- One of four legs under a spraying drone; it also carries a corner of the tank. It leans 18° outward.
- Datum: the seat in the upper socket, measured down the leg. The socket's bore is 20.25 mm and its mouth is at 33 mm.
- The lower fitting has a 20.3 mm bore and its seat is at 420 mm. The skid's axis is at 434.7 mm.
- M4 cross bolts at 23 and 400.7 mm, in the plane in which the leg leans. The tank's bracket has an M4 bolt at 186 mm, square to that plane.
- Hard touchdown, shared equally by the four legs: 123 N upward at the skid.
- Hose water, mud and farm chemicals.
- Bent legs are replaced at a depot.
- 8,000 a year.

From the skid's axis to the socket's mouth is 401.7 mm. At 18° the upward force acts 401.7 x sin 18° = 124 mm to one side, so a hard touchdown bends the leg by 123 x 0.124 = 15 N m.

A 20 mm tube with a 1.2 mm wall has a section modulus of 314 mm³, which gives 48 MPa. The upper bolt hole lies in the stretched and squeezed sides, but inside the socket, where the bending has already fallen to about 70 %. With the holes taken off, the stress there is 47 MPa. That leaves ample room in 6061-T6 for rough handling.

Stock tube is sawn to 420 mm, the distance between the seats, then cross-drilled and anodised. It needs no bending or welding, so a spare is cheap.

All three holes are 4.2 mm, close on their M4 bolts, to limit rattle. The tank's hole runs square to the other two, through the sides that bending hardly loads.

CAD program (build123d, mm):

```python
"""Leg."""

from math import cos, radians
from build123d import *

ARM_Z = 456
BOLT_HOLE = 4.2
PLATE = 2.5
PLATE_Z = 22
SPLAY = 18
LEG_D = 20
LEG_WALL = 1.2
LEG_TOP = ARM_Z - PLATE_Z - PLATE
TEE_D = 19
SKID_Z = TEE_D / 2
LEG_AXIS = (LEG_TOP - SKID_Z) / cos(radians(SPLAY))
LEG_SEAT, TEE_SEAT = 9, 14.7
LEG_L = round(LEG_AXIS - LEG_SEAT - TEE_SEAT)
SOCKET_BOLT = 32
TEE_BOLT = 34
HANGER_BOLT = 19
SEAT_Z = 228
DOWN = (Align.CENTER, Align.CENTER, Align.MAX)
HANGER_AT = (LEG_TOP - SEAT_Z) / cos(radians(SPLAY))
LEG_HOLES = (LEG_SEAT - SOCKET_BOLT, LEG_SEAT + TEE_BOLT - LEG_AXIS)
HANGER_HOLE = LEG_SEAT + HANGER_BOLT - HANGER_AT

with BuildPart() as part:
    Cylinder(LEG_D / 2, LEG_L, align=DOWN)
    Hole(LEG_D / 2 - LEG_WALL)
    with Locations(Plane.XZ), Locations(*[(0, z) for z in LEG_HOLES]):
        Hole(BOLT_HOLE / 2)
    with Locations(Plane.YZ), Locations((0, HANGER_HOLE)):
        Hole(BOLT_HOLE / 2)

result = part.part
```
